Damp, disinfectant-laden air is blown through a steel lid into a plastic socket. The joint between the two must not leak into the tower around it.

- Datum: the socket's axis. Its body is 72 mm across and passes a 73 mm opening in the lid.
- A flange on the socket, 92 mm across, lies above the lid. Four steel spacers, 5 mm across and 2 mm high, keep it exactly 2 mm off.
- The spacers stand on a circle of 82 mm, at 45 degrees to the tower's sides, with an M3 screw through each. The screws come from below and end in threaded inserts in the flange, whose holes are open at the top.
- The lid also has a 56 mm opening for the fan, centred 69 mm from the axis, between two of the spacers. It runs 5 mm under the flange's edge.
- The air's pressure is about 1 mbar.
- The flange is plastic, so the seal may press only lightly.

400 a year are needed, plus spares for service.

With 1 mbar to hold and a plastic flange that must not warp, a soft seal is better than solid rubber. I take closed-cell EPDM sponge, which soaks up no liquid and withstands mild disinfectant.

The spacers set the gap at 2 mm. Sheet of 3 mm is therefore squeezed by a third however hard the screws are tightened.

The ring is cut flat, 92 mm outside like the flange and 72 mm inside, so it centres on the socket's body and covers the edge of the lid's opening. Its band is 10 mm wide. Beside the fan, whose opening begins 41.1 mm from the axis, only 4.6 mm of it rests on the lid, which is still enough for 1 mbar. The four 5 mm holes lie in the middle of that band and leave 2.5 mm of sponge on either side of each spacer, so damp air that creeps up past a screw and out round its spacer is held in as well. The sponge can't stop what follows the thread up through the flange; thread-locker on the screws closes that way.

CAD program (OpenSCAD, mm):

```openscad
// Socket gasket.

$fn = 192;

GASKET_T = 3;
LIMITER_D = 5;
SOCKET_D = 72;
SOCKET_FLANGE = [92, 8];
FLANGE_PCD = 82;
FLANGE_SCREWS = corners(FLANGE_PCD / 2 / sqrt(2), FLANGE_PCD / 2 / sqrt(2));

function corners(x, y) = [[-x, -y], [x, -y], [-x, y], [x, y]];

module holes(points, d) {
    for (p = points)
        translate(p)
            circle(d = d);
}

module flat() {
    difference() {
        circle(d = SOCKET_FLANGE[0]);
        holes([[0, 0]], SOCKET_D);
        holes(FLANGE_SCREWS, LIMITER_D);
    }
}

linear_extrude(GASKET_T)
    flat();
```
